Design the magnet body of a holding brake, 3,000 a year. Datum is its front pole face; depth runs rearward.

It pulls a 48 mm steel disc across 0.2 mm against six springs that need 48 N in all when compressed. The springs are 3.6 mm across, at radius 21 (45°, then every 60°), and reach 10 mm deep. The coil's spool is 20.2 mm inside, 36.2 outside and 9.3 long; its socket, 4.5 mm wide and 3.5 high, sits at the rim at 0°. A 9.8 mm shaft turns inside.

M3 screws enter from both ends at radius 21 (75°, then every 120°), 4.3 mm from the front and 5.9 from the rear. The rear face, at depth 12, seats in a 48.06 mm register. A 22 mm bearing starts at 12.2 and must float freely. The disc has to drop at once when the current stops.

The body is a magnetic circuit first, so it is solid steel: 11SMnPb30 bar, turned to 48 by 12 mm, with pocket and holes milled and the outside zinc plated against rust.

The coil pocket runs from radius 10 to 18.2 and is 9.5 mm deep. That leaves a ring pole inside and a wider one outside for springs and screws. Pulling 48 N takes about 0.14 mWb; in the thinnest section, 2.2 mm of back at radius 10, that is about 1.0 T, which this steel carries.

The inner pole stands 0.05 mm back. The disc then can't close the circuit fully, and remanence can't hold it. Spring holes are 3.9 mm. One thread runs right through at each screw place, since the two screws together take 10.2 of the 12 mm. A slot 4.6 mm wide takes the socket. At the rear a 23 mm recess, 0.3 deep, leaves 0.5 mm to the bearing.

CAD program (OpenSCAD, mm):

```openscad
// Brake body.

$fn = 96;

LEAD_IN = 0.3;  // the chamfer on the rear rim is twice this
BRAKE_L = 12;
BRAKE_D = 48;
BRAKE_BORE = 11;
BRAKE_RELIEF_D = 23;
BRAKE_RELIEF = 0.3;  // leaves the rear bearing free to float
RESIDUAL_GAP = 0.05;  // the inner pole stands back, so that remanence can't hold the armature
POCKET_IN = 10;
POCKET_OUT = 18.2;
POCKET_DEPTH = 9.5;
LEAD_SLOT_W = 4.6;
LEAD_SLOT_DEPTH = 3.7;
BRAKE_R = 21;
BRAKE_SCREW_ANGLE = 75;
SPRING_ANGLE = 45;
SPRINGS = 6;
SPRING_HOLE = 3.9;
SPRING_DEPTH = 10;
eps = 0.01;

module polar(r, count, start) {
    for (i = [0 : count - 1])
        rotate(start + i * 360 / count) translate([r, 0, 0]) children();
}

module body() {
    difference() {
        rotate_extrude() polygon([
            [BRAKE_BORE / 2, RESIDUAL_GAP],
            [POCKET_IN, RESIDUAL_GAP],
            [POCKET_IN, POCKET_DEPTH],
            [POCKET_OUT, POCKET_DEPTH],
            [POCKET_OUT, 0],
            [BRAKE_D / 2, 0],
            [BRAKE_D / 2, BRAKE_L - 2 * LEAD_IN],
            [BRAKE_D / 2 - 2 * LEAD_IN, BRAKE_L],
            [BRAKE_RELIEF_D / 2, BRAKE_L],
            [BRAKE_RELIEF_D / 2, BRAKE_L - BRAKE_RELIEF],
            [BRAKE_BORE / 2, BRAKE_L - BRAKE_RELIEF]
        ]);
        translate([POCKET_OUT - 1, -LEAD_SLOT_W / 2, -eps])
            cube([2 * (BRAKE_R - POCKET_OUT) + 2, LEAD_SLOT_W, LEAD_SLOT_DEPTH + eps]);
        polar(BRAKE_R, SPRINGS, SPRING_ANGLE)
            translate([0, 0, -eps]) cylinder(d = SPRING_HOLE, h = SPRING_DEPTH + eps);
        polar(BRAKE_R, 3, BRAKE_SCREW_ANGLE)
            translate([0, 0, -eps]) cylinder(d = 3, h = BRAKE_L + 2 * eps);
    }
}

body();
```
